Both fingers of a hand prosthesis hinge on one common pin through a nylon knuckle block. All distances are from the block's outer face on the little-finger side, where the pin goes in.

The reamed hole is 4 mm. Finger bays lie from 3.6 to 19.2 mm and from 22.6 to 38.2 mm, with nylon walls before, between and after. Each bay holds a nylon finger 15 mm wide that swings through 90°. A captive M3 lock nut sits from 43.5 to 47.5 mm, and a 3.4 mm clearance hole runs on to 50 mm. A fingertip pushed backward loads the pin with about 310 N, spread over one finger's width. Nothing may stand out of the outer face. A clinic should be able to draw the pin with a screwdriver. It will be sweated on and rinsed. 150 a year.

The pin is both bearing and fastener. Drawn 303 stainless bar of 3.9 mm is used at its own diameter, so only the ends are worked, and it turns freely in a 4 mm hole.

The walls on either side of a bay carry the pin, 19.1 mm apart from middle to middle. 310 N spread over a finger 15 mm wide bends it with 310 x (19.1 / 4 - 15 / 8) = 900 N mm. On 3.9 mm that is about 155 MPa, which 303 bears without yielding.

The full diameter runs 41.5 mm, past the second bay and into the nylon beyond it, so both fingers and all three walls bear on plain pin. A 45° taper leads down to a 7 mm long M3 end, which goes right through the lock nut and 1.5 mm out of it. The other end has no head: it finishes flush with the block and carries a slot 1 mm wide and 1 mm deep for the screwdriver.

CAD program (CadQuery, mm):

```python
"""Knuckle axle. Knuckle axle, of cold-drawn bar: slotted end on z = 0, threaded tip along +Z."""

import cadquery as cq

DRIVER_SLOT_W, DRIVER_SLOT_DEEP = 1, 1  # for the screwdriver
AXLE_D = 3.9
AXLE_L = 42
AXLE_THREAD_D = 3
AXLE_THREAD_L = 7

r, tip, end = AXLE_D / 2, AXLE_THREAD_D / 2, AXLE_L + AXLE_THREAD_L

result = (
    cq.Workplane("XZ")
    .polyline([(0, 0), (r - 0.2, 0), (r, 0.2), (r, AXLE_L + tip - r), (tip, AXLE_L), (tip, end - 0.3), (tip - 0.3, end), (0, end)])
    .close()
    .revolve(360, (0, 0, 0), (0, 1, 0))
    .cut(cq.Workplane("XY").box(2 * AXLE_D, DRIVER_SLOT_W, 2 * DRIVER_SLOT_DEEP))
)
```
